Our coater heats a wafer from below with a still heater, in high vacuum. This part is the heater's floor: it stands on three posts and carries the rest.

Its underside is z = 0 and the spindle's axis the centre. The posts, 12 mm across with M4 threads in their tops, stand at radius 20 and 90°, 210° and 330°. The 11.9 mm spindle turns in the middle. A stainless sheet can, 138 mm outside with a 1.5 mm wall, is fixed on top. Three M4 screws at radius 59 and 30°, 150° and 270° come down through the heater's stack and end at z = 0; they hold it on ceramic spacers. The stack weighs about 1.5 kg.

Three things pass through to the wiring below: the heater's 9 mm end at (53, −12), and 3 mm thermocouples at (0, −32.75) and (0, 37.25). Expect some 300 °C. No hole may trap air. Yearly need: 40.

All that this part needs is a flat disc with holes, so it is laser-cut from 304 sheet. That welds to the can, bears 300 °C and is clean in vacuum. Only the three threads for the heater's screws are drilled and tapped afterwards.

The disc is 3 mm thick for the sake of those threads: 3 / 0.7 gives four turns of M4, where 1.5 mm sheet would give two. The weight hardly counts. Each screw carries 5 N, 49 mm outside the line between two posts, and the stress there is about 5 × 49 / (35 × 3² / 6) = 5 MPa.

Its edge is 138 mm across, level with the can, which makes a simple corner to weld.

The 16 mm hole leaves 2 mm round the turning spindle. The heater's end has a 10 mm hole, and posts and thermocouples have 4.5 mm holes. Every hole goes right through, but the three for the posts are shut again by the post below and the screw's head above, and the post's thread is blind. Plain screws would trap air there, so these three are M4 × 10 screws with a 1 mm hole drilled along their whole length. The other holes stay open below.

The part in build123d (millimetres):

```python
"""Heater base."""

from math import cos, radians, sin
from build123d import *

TERMINALS = [(94, -38), (84, -12), (-144, -114)]
HEATER_CAN_D = 138
HEATER_CAN_LOW = 42
STAGE_POST_R = 20
HEATER_SCREW_R = 59
ELEMENT_START = 17
ELEMENT_PITCH = 9
ELEMENT_TURNS = 4
COLD_END_D = 9
CLEAR = {2: 2.4, 3: 3.4, 4: 4.5, 5: 5.5, 6: 6.6, 8: 9}
BOTH, MIDDLE, CUT = (-1, 1), [(0, 0)], Mode.SUBTRACT


def polar(r, angle):
    return r * cos(radians(angle)), r * sin(radians(angle))


def circle_of(r, count, start=0):
    return [polar(r, start + 360 * k / count) for k in range(count)]


def rod(d, z0, z1, points=MIDDLE, on=Plane.XY, mode=Mode.ADD):
    with BuildSketch(on.offset(z0)) as sketch:
        with Locations(*points):
            Circle(d / 2)
    extrude(sketch.sketch, z1 - z0, dir=on.z_dir, mode=mode)


def bore(d, z0, z1, points=MIDDLE, on=Plane.XY):
    rod(d, z0, z1, points, on, CUT)


STAGE_POSTS = circle_of(STAGE_POST_R, 3, 90)
HEATER_SCREWS = circle_of(HEATER_SCREW_R, 3, 30)
CAN_FLOOR = HEATER_CAN_LOW + 3
SPIRAL_X = [(-1)**k * (ELEMENT_START + k * ELEMENT_PITCH / 2) for k in range(2 * ELEMENT_TURNS + 1)]
LEAD_WAY = (SPIRAL_X[-1], TERMINALS[1][1])
COUPLE_AT = [(0, s * SPIRAL_X[4] + ELEMENT_PITCH / 4) for s in BOTH]


def heater_disc(d, thick, middle, screw=CLEAR[4]):
    rod(d, 0, thick)
    bore(middle, 0, thick)
    bore(screw, 0, thick, HEATER_SCREWS)
    bore(CLEAR[4], 0, thick, COUPLE_AT)
    bore(COLD_END_D + 1, 0, thick, [LEAD_WAY])


with BuildPart() as part:
    heater_disc(HEATER_CAN_D, CAN_FLOOR - HEATER_CAN_LOW, 16, 4)
    bore(CLEAR[4], 0, CAN_FLOOR - HEATER_CAN_LOW, STAGE_POSTS)

result = part.part
```
